- Closes a small plastic electronics box inside a robot forearm and keeps splashes out.
- The box's top is 50 × 120 mm, with an opening of 45 × 92 mm in its middle.
- A foam strip, 2.5 mm wide and 3 mm high, lies round the opening within 50 × 97 mm. It should be squeezed to 2 mm, no more and no less.
- Holes for 2.9 × 9.5 mm tapping screws are on the long centre line, 56 mm either side of the middle.
- A metal deck lies 14 mm above the box's top and covers the lid's screws. It is unscrewed from above and taken off before the lid.
- The lid comes off for service with a screwdriver.
- 20 lids a year.

Foam seals only if its squeeze is right, and that shouldn't depend on how hard someone turns two screws. So the lid stops on the box itself. Its ends land directly on the top, while the middle 98 mm is recessed by 2 mm over the foam. Tightened fully, the lid always leaves the 2 mm gap.

With screws only at the ends, the panel between them has to resist the foam along its length. It is 5 mm thick there and stands 7 mm above the box, half of the room under the deck. The ears under the screw heads are 3.5 mm thick, which leaves 6 mm of a 9.5 mm screw in the box.

The step up, the recess and the lands come out of one print in PA12 powder. For 20 a year that avoids both a mould and milling. The outline repeats the box's 50 × 120 mm.

The model, in CadQuery:

```python
"""Board lid. Its two ears land on the box and set the gasket's squeeze."""

import cadquery as cq

CLEAR = {3: 3.4, 4: 4.5, 5: 5.5, 6: 6.6, 8: 9}
BOX = (50, 120, 44)
BOX_WALL = 2.5
BOX_SCREW = 56
GASKET_GAP = 2
LID_EAR = 3.5

BOX_ROOM = (BOX[0] - 2 * BOX_WALL, BOX[1] - 28)

ear = BOX_ROOM[1] / 2 + BOX_WALL + 0.5

raised = cq.Workplane("XY", origin=(0, 0, LID_EAR)).box(
    BOX[0], 2 * (BOX_SCREW - 3.5), GASKET_GAP + 5 - LID_EAR, centered=(True, True, False)
)
gap = cq.Workplane("XY").box(BOX[0], 2 * ear, GASKET_GAP, centered=(True, True, False))

lid = (
    cq.Workplane("XY")
    .box(BOX[0], BOX[1], LID_EAR, centered=(True, True, False))
    .edges("|Z")
    .fillet(3)
    .faces(">Z")
    .workplane(origin=(0, 0, 0))
    .pushPoints([(0, -BOX_SCREW), (0, BOX_SCREW)])
    .hole(CLEAR[3])
    .union(raised)
    .cut(gap)
)

result = lid
```
